- Floor of a drone's hub: ties eight arm brackets together and carries everything hung below. 60 a year.
- Datum: hub centre, x forward, in mm.
- Arm brackets at 22.5° + 45°k, ending at radius 298. Along each arm: two 6 mm fitted screws at (168, ±33.5), position within 0.04; two M5 at (273, ±33.5).
- Side panels every 45° from 0°: M4 at (261, ±42).
- Electrical box, 176 inside: eight M4 on radius 92 from 0°; serviced from below.
- Landing gear: M6 at (±235, ±105); its two 35 mm tubes run across at x = ±235, 8 below the plate. Battery hangers: M6 at (±100, ±110).
- Bomb rails: M5 at (±160, ±135) and (±160, ±157). Their cables pass at (140, 0).
- A hand from below must reach knobs at (198, ±22), 58 above the plate, repeated every 90°.
- Full thrust pulls each fitted pair outward with 7.8 kN. Rain.

The fitted screws settle the material. Each takes 3.9 kN, and in 2.5 mm sheet its hole bears 3,900 / (6 x 2.5) = 260 MPa. That would crush 5052, which yields near 190 MPa, but 7075-T6 yields near 500. The plate works mainly in tension, so it needs no ribs.

The laser cuts the outline and openings. The sixteen fitted holes are then reamed on the mill from one zero, because a laser-cut hole won't hold their 0.04 mm zone.

The outline is an octagon, 556 mm across flats, with its corners under the arms. Rounded to 30 mm, they end level with the brackets at radius 298.

A 162 mm opening gives access to the electrical box and leaves a rim for its screws. Four tapered holes, 70 mm long and up to 95 mm wide, lead to the knobs. The left and right ones admit a hand. Under the front and rear ones a landing gear tube leaves only 217.5 - 176 = 41.5 mm clear, so just the fingers go in; about 70 mm long, they reach the knobs, 58 + 2.5 = 60.5 mm above the plate's underside. Edges left sharp by the laser would cut a hand, so a deburring tool breaks the outline and every opening by 0.3 mm on both faces. The screw holes are left out, so that the fitted ones keep the full 2.5 mm behind the 260 MPa above. A 34 x 14 mm slot passes the rail cables. Windows of 66 x 40 mm under the arms save mass.

The model, in CadQuery:

```python
"""Lower plate."""

import math

import cadquery as cq

ARM_ANGLES = [22.5 + 45 * k for k in range(8)]
CLEAR = {2: 2.4, 3: 3.4, 4: 4.5, 5: 5.5, 6: 6.6, 8: 9, 10: 10.2}
EDGE_BREAK = 0.3  # on the outline and the openings, for the hands that reach through
PLATE_T = 2.5
LOWER_FLAT = 278
RACK_PORT_X = 140
OVAL_PORT = (34, 14)
HAND_HOLE = [(176, -26), (246, -52), (246, 52), (176, 26)]  # one under each pair of knobs
HAND_HOLE_R = 10
PANEL_SCREWS = [(261, -42), (261, 42)]
BOX_R = 96
BOX_WALL = 8
BOX_MOUTH_R = 81
RIM_R = BOX_R - BOX_WALL / 2
BRACKET_SCREWS, FITTED_SCREWS = [[(x, y) for y in (-33.5, 33.5)] for x in (273, 168)]  # the fitted ones take the arm's moment as shear
FITTED_D = 6
LEG_X = 235
LEG_BOLT_Y = 105
HANGER_X = 100
HANGER_BOLT_Y = 110
BOMB_Y = 146
RAIL_CLAMP_X = 160
RAIL_SCREW_Y = 11


def around(points, start=0):
    """The points repeated eight times about the centre."""
    angles = [math.radians(start + 45 * k) for k in range(8)]
    return [
        (x * math.cos(a) - y * math.sin(a), x * math.sin(a) + y * math.cos(a))
        for a in angles
        for x, y in points
    ]


hand_hole = cq.Workplane("XY").polyline(HAND_HOLE).close().extrude(PLATE_T).edges("|Z").fillet(HAND_HOLE_R)
arm_window = cq.Workplane("XY").box(66, 40, PLATE_T, centered=(True, True, False)).edges("|Z").fillet(12)

# outline and openings
corner = (LOWER_FLAT, LOWER_FLAT * math.tan(math.radians(22.5)))
plate = (
    cq.Workplane("XY")
    .polyline(around([corner]))
    .close()
    .extrude(PLATE_T)
    .edges("|Z")
    .fillet(30)
    .pushPoints([(0, 0)])
    .circle(BOX_MOUTH_R)
    .cutThruAll()
    .pushPoints([(RACK_PORT_X, 0)])
    .slot2D(*OVAL_PORT, 90)
    .cutThruAll()
)
for angle in ARM_ANGLES:
    plate = plate.cut(arm_window.translate((200, 0, 0)).rotate((0, 0, 0), (0, 0, 1), angle))
for angle in (0, 90, 180, 270):
    plate = plate.cut(hand_hole.rotate((0, 0, 0), (0, 0, 1), angle))
plate = plate.faces("|Z").edges().chamfer(EDGE_BREAK)

# screw holes keep their full depth
rail_screws = [
    (x, y + dy)
    for x in (-RAIL_CLAMP_X, RAIL_CLAMP_X)
    for y in (-BOMB_Y, BOMB_Y)
    for dy in (-RAIL_SCREW_Y, RAIL_SCREW_Y)
]
plate = (
    plate.faces(">Z")
    .workplane(origin=(0, 0, 0))
    .pushPoints(around(BRACKET_SCREWS, ARM_ANGLES[0]))
    .hole(CLEAR[5])
    .pushPoints(around(FITTED_SCREWS, ARM_ANGLES[0]))
    .hole(FITTED_D)
    .pushPoints(around(PANEL_SCREWS))
    .hole(CLEAR[4])
    .rarray(2 * LEG_X, 2 * LEG_BOLT_Y, 2, 2)
    .hole(CLEAR[6])
    .rarray(2 * HANGER_X, 2 * HANGER_BOLT_Y, 2, 2)
    .hole(CLEAR[6])
    .pushPoints(rail_screws)
    .hole(CLEAR[5])
    .polarArray(RIM_R, 0, 360, 8)
    .hole(CLEAR[4])
)

result = plate
```
